Where the left wing of a 7.5 kg drone plugs on, the foam fuselage needs a hard end face, used every working day in rain, sun and frost. Its outline is the wing's root section, 293 mm long and 31 mm thick, and the foam ends in a shoulder 12 mm inboard of the face, with a lip that reaches 3 mm back toward it, into the part. With X aft from the leading edge and Z up from the ground, which puts the leading edge at Z 129, bonded cross tubes end here: 14 mm at X 72, Z 136 and 12 mm at X 170, Z 132.5. A jig sets their pitch, so the rear one may sit up to 0.5 mm off along X. A D-sub socket sits at X 120, Z 133.5, with screws 47 mm apart, a 38.4 mm shell and its flange 3.2 mm behind the face; a 58 x 18 mm gasket lies round it. Two 4 mm latch pins stand at X 51 and 191, and two steel eyes, 7 mm wide and 2 mm thick, at X 84.5 and 241, all near the top edge. Lift at 3 g puts 96 N of shear across the joint. 1,000 a year.

ASA stands sun and frost, and at this number an injection mould pays for a face with so many seats.

The rib is a cap: a 2 mm web with a 1.5 mm flange all round, 12 mm deep. The foam's lip gives the glue only 3 mm of overlap inside the flange, so the flange's rim is glued to the shoulder and the collars to the cross tubes as well. The flange also keeps the thin web flat. It widens slightly toward its rim, so it leaves the tool.

Collars behind the web guide the cross tubes. The front hole has 0.2 mm of play. The rear one is a slot, 1 mm longer along X, so that the jig and not the moulding sets the tubes' pitch. The 96 N bears on the tubes' collars at under 2 MPa.

A raised pad behind the web seats the connector's flange at 3.2 mm. In front, a recess 0.9 mm deep holds the gasket, with countersunk screw holes in its floor. The eyes lie flush in 2 mm recesses, each with a boss for one screw.

The part in FreeCAD (millimetres):

```python
"""Left root rib. X aft from the leading edge, Y to the right from the aircraft's middle, Z up from the ground; the face lies at Y = -133."""

import math
import FreeCAD as App
import Part
from FreeCAD import Vector

DRAFT = 1
ROOT_Y = 133
RIB_DEEP = 12
RIB_WEB = 2
RIB_WALL = 1.5
ROOT_FOIL = (0, 293, 129, 114, 31, 10, 3)
SPARS = [(72, 136, 12, 660), (170, 132.5, 10, 480)]
SPAR_PLAY = 0.2
SPAR_RUN = (0, 1)
WIRE_X = 120
PLUG_Z = 133.5
WING_LATCHES = (51, 191)
EYES = (84.5, 241)
LATCH_BELOW = 10
PIN_D = 4
EYE_BELOW = 7.5
WING_GATES = (154, 159.5)
SUB_SEAT = 3.2  # D-sub flanges lie 6.4 apart when mated
WING_SUB = (47, 38.4)
GASKET_SEAT = 0.9
GASKET_RIM = 5.5
GASKET_HIGH = 18
GASKET_R = 4


def spot(x, deep, z):
    """A point at a depth inboard of the mating face."""
    return Vector(x, deep - ROOT_Y, z)


def rod(x, z, start, end, d, end_d=None):
    """A cylinder, or a cone, along Y between two depths."""
    base, way = spot(x, start, z), Vector(0, end - start, 0)
    if end_d:
        return Part.makeCone(d / 2, end_d / 2, way.Length, base, way)
    return Part.makeCylinder(d / 2, way.Length, base, way)


def rect(x0, x1, z0, z1, deep, radius=0.0):
    """A rectangular wire across Y, with round corners if there is a radius."""
    if not radius:
        return Part.makePolygon([spot(x, deep, z) for x, z in ((x0, z0), (x1, z0), (x1, z1), (x0, z1), (x0, z0))])
    arcs = []
    for x, z, turn in ((x1 - radius, z1 - radius, 0), (x0 + radius, z1 - radius, 90),
                       (x0 + radius, z0 + radius, 180), (x1 - radius, z0 + radius, 270)):
        angles = [math.radians(turn + a) for a in (0, 45, 90)]
        arcs.append([spot(x + radius * math.cos(a), deep, z + radius * math.sin(a)) for a in angles])
    edges = []
    for arc, following in zip(arcs, arcs[1:] + arcs[:1]):
        edges += [Part.Arc(*arc).toShape(), Part.LineSegment(arc[2], following[0]).toShape()]
    return Part.Wire(edges)


def prism(x0, x1, z0, z1, start, end, radius=0.0):
    """A rectangle drawn along Y between two depths; it narrows toward its end by the draft."""
    inset = abs(end - start) * math.tan(math.radians(DRAFT))
    wide = rect(x0, x1, z0, z1, start, radius)
    narrow = rect(x0 + inset, x1 - inset, z0 + inset, z1 - inset, end, radius - inset if radius else 0)
    return Part.makeLoft([wide, narrow], True, True)


def foil_height(x, face):
    """Height of the section's upper (1) or lower (-1) face, or of its camber line (0), at X."""
    lead, trail, lead_z, trail_z, thick, camber, edge = ROOT_FOIL
    t = min(max((x - lead) / (trail - lead), 0), 1)
    half = 5 * (thick - 0.3 * edge) * (0.2969 * t ** 0.5 - 0.126 * t - 0.3516 * t ** 2 + 0.2843 * t ** 3 - 0.1036 * t ** 4) + edge * t / 2
    return lead_z + (trail_z - lead_z) * t + camber * 4 * t * (1 - t) * (1.1 - 0.2 * t) + face * half


def foil_section(deep, grow=0.0, least=2.5):
    """An aerofoil across Y, grown or shrunk by a wall; a shrunk one ends where it gets thin."""
    lead, trail = ROOT_FOIL[:2]
    end = trail + max(grow, 0)
    while foil_height(end, 1) - foil_height(end, -1) + 2 * grow < least:
        end -= 1
    points = []
    for k in range(-12, 13):
        share = 1 - math.cos(k * math.pi / 24)
        x = lead + (end - lead) * share
        blunt = math.sqrt(1 - (1 - min(share * 10, 1)) ** 2)
        points.append(spot(x - grow * (1 - share) ** 6, deep, foil_height(x, math.copysign(1, k)) + math.copysign(blunt, k) * grow))
    curve = Part.BSplineCurve()
    curve.interpolate(Points=points, Parameters=[float(k) for k in range(25)])
    return Part.Wire([curve.toShape(), Part.LineSegment(points[-1], points[0]).toShape()])


def root_band(start, grow0, end, grow1, least=2.5):
    return Part.makeLoft([foil_section(start, grow0, least), foil_section(end, grow1, least)], True, True)


def pin_hole(x):
    return rod(x, foil_height(x, 1) - LATCH_BELOW, -1, RIB_WEB + 0.5, PIN_D + 0.04)


def gasket_outline(grow=0.0):
    x, z = WING_SUB[0] / 2 + GASKET_RIM + grow, GASKET_HIGH / 2 + grow
    return WIRE_X - x, WIRE_X + x, PLUG_Z - z, PLUG_Z + z


def sub_pad():
    return prism(*gasket_outline(1.4), 1, SUB_SEAT, GASKET_R + 1.4)


def sub_openings():
    """The gasket's recess, two countersunk holes in its floor, and the shell's window."""
    tools = [prism(*gasket_outline(0.2), -0.5, GASKET_SEAT, GASKET_R + 0.2)]
    for s in (1, -1):
        x = WIRE_X + s * WING_SUB[0] / 2
        tools.append(rod(x, PLUG_Z, GASKET_SEAT, GASKET_SEAT + 1.76, 6.72, 3.2))
        tools.append(rod(x, PLUG_Z, GASKET_SEAT, GASKET_SEAT + 3, 3.2))
    half = WING_SUB[1] / 2 + 1.1
    tools.append(prism(WIRE_X - half, WIRE_X + half, PLUG_Z - 5.4, PLUG_Z + 5.4, -0.5, 4, 2))
    return tools


def slot(x, z, run, deep, d):
    """A slot's wire across Y, long in X."""
    h, r = run / 2, d / 2
    a, b = spot(x + h, deep, z - r), spot(x + h, deep, z + r)
    c, e = spot(x - h, deep, z + r), spot(x - h, deep, z - r)
    return Part.Wire([Part.Arc(a, spot(x + h + r, deep, z), b).toShape(),
                      Part.LineSegment(b, c).toShape(),
                      Part.Arc(c, spot(x - h - r, deep, z), e).toShape(),
                      Part.LineSegment(e, a).toShape()])


def oval(x, z, run, start, end, d, end_d):
    """A cone along Y, drawn out along X by the run."""
    if not run:
        return rod(x, z, start, end, d, end_d)
    return Part.makeLoft([slot(x, z, run, start, d), slot(x, z, run, end, end_d)], True, True)


def spar_collars(more):
    """The collars of a wing joint's rib, and their holes; a cross tube is 2 more across than its spar."""
    seats = [(x, z, run, d + more) for (x, z, d, _), run in zip(SPARS, SPAR_RUN)]
    return ([oval(x, z, run, 1, 7, d + 2.8, d + 2.68) for x, z, run, d in seats],
            [oval(x, z, run, 8, -1, d + SPAR_PLAY + 0.18, d + SPAR_PLAY) for x, z, run, d in seats])


def dimple(x, z):
    """Clears the gate of the piece that lies opposite."""
    return rod(x, z, 0, 0.6, 6, 4.6)


def root_cap(dimple_x):
    """A web with a flange all round, which closes the end of a foam panel."""
    cap = root_band(0, 0.2, RIB_DEEP, 0.4)
    cap = cap.cut(root_band(RIB_WEB, 0.23 - RIB_WALL, RIB_DEEP + 1, 0.42 - RIB_WALL, 1.2))
    return cap.cut(dimple(dimple_x, foil_height(dimple_x, 0)))


def make_left_root_rib():
    collars, holes = spar_collars(2)
    bodies, tools = [sub_pad()] + collars, []
    for x in EYES:
        z = foil_height(x, 1) - EYE_BELOW
        bodies.append(prism(x - 5, x + 5, z - 5, z + EYE_BELOW - 1.2, 1, 3.6))
        bodies.append(rod(x, z, 1, 8.8, 4.6, 4.3))
        tools.append(prism(x - 3.7, x + 3.7, z - 3.7, z + 14, -0.5, 2))
        tools.append(rod(x, z, 0, 10, 1.5, 1.7))
    tools += holes + sub_openings() + [pin_hole(x) for x in WING_LATCHES]
    rib = root_cap(WING_GATES[1])
    for body in bodies:
        rib = rib.fuse(body)
    rib = rib.removeSplitter()
    for tool in tools:
        rib = rib.cut(tool)
    return rib.removeSplitter()


result = make_left_root_rib()
Part.show(result)
```
